A motor's power transistors heat a patch of 21 × 36 mm under a round circuit board, and this part leads that heat down into an aluminium plate whose face lies 23 mm below the board. A soft pad, 0.8 mm thick when fitted, lies between part and board; the patch's long side lies across the radius, its outer edge 58.3 mm from the shaft's axis in one joint size and 51.3 mm in the other. A brake star turns between 6 and 8.1 mm above the plate, out to 49.2 and 44.2 mm from the axis respectively. The cast housing's inner wall stands 70.5 and 55 mm from the axis. The plate has two 3.4 mm holes, 20 mm apart and 3 mm inside the patch's outer edge, open from below; 12,000 parts are needed a year.

The star sweeps under most of the hot patch, so the heat has to go outward over it and then down. That makes an angle: a 6 mm upright at the patch's outer edge and an arm that reaches 21 mm inward. In the smaller joint the upright stands 45.3 mm from the axis and clears the star by 1.1 mm. Its outer corners reach 54.4 mm from the axis there and clear the housing's wall by 0.6 mm. The arm's underside is at least 16.2 mm up, well above the star.

The height is 23 − 0.8 = 22.2 mm, which squeezes the pad. The arm is 4 mm thick at its tip and 6 mm at the upright, where all the heat passes. Over 22.2 mm of height and 6 × 36 mm of section the upright adds about 0.5 K/W.

The section is constant, so I extrude it in 6063, which conducts well, and saw it to 36 mm. Two M3 threads, 7 mm deep, take screws from below.

The model, in OpenSCAD:

```openscad
/* Heat bridge. It leads the heat of the motor bridge over the brake star into the bearing plate and the housing.

The origin is the middle of the upright's foot, on the plate's face; +X points away from the shaft's axis, +Z to the board. */

$fn = 96;

PITCH = 0.5;  // M3
BOARD_POST = 23;
SINK_LONG = 36;
SINK_WIDE = 21;
SINK_WEB = 6;
SINK_TOP = 4;
SINK_SCREWS = [-10, 10];
PAD_FITTED = 0.8;
eps = 0.01;

// A hole from z = 0 up to depth.
module hole(d, depth) {
    translate([0, 0, -eps])
        cylinder(d = d, h = depth + eps);
}

module blind_thread(d, depth) {
    hole(d, depth);
    hole(d - PITCH, depth + 3 * PITCH);
}

SINK_HIGH = BOARD_POST - PAD_FITTED;
SINK_SECTION = [
    [-SINK_WEB / 2, 0],
    [SINK_WEB / 2, 0],
    [SINK_WEB / 2, SINK_HIGH],
    [SINK_WEB / 2 - SINK_WIDE, SINK_HIGH],
    [SINK_WEB / 2 - SINK_WIDE, SINK_HIGH - SINK_TOP],
    [-SINK_WEB / 2, SINK_HIGH - SINK_TOP - 2]
];

difference() {
    rotate([90, 0, 0])
        linear_extrude(height = SINK_LONG, center = true)
            polygon(SINK_SECTION);
    for (y = SINK_SCREWS)
        translate([0, y, 0])
            blind_thread(3, 7);
}
```
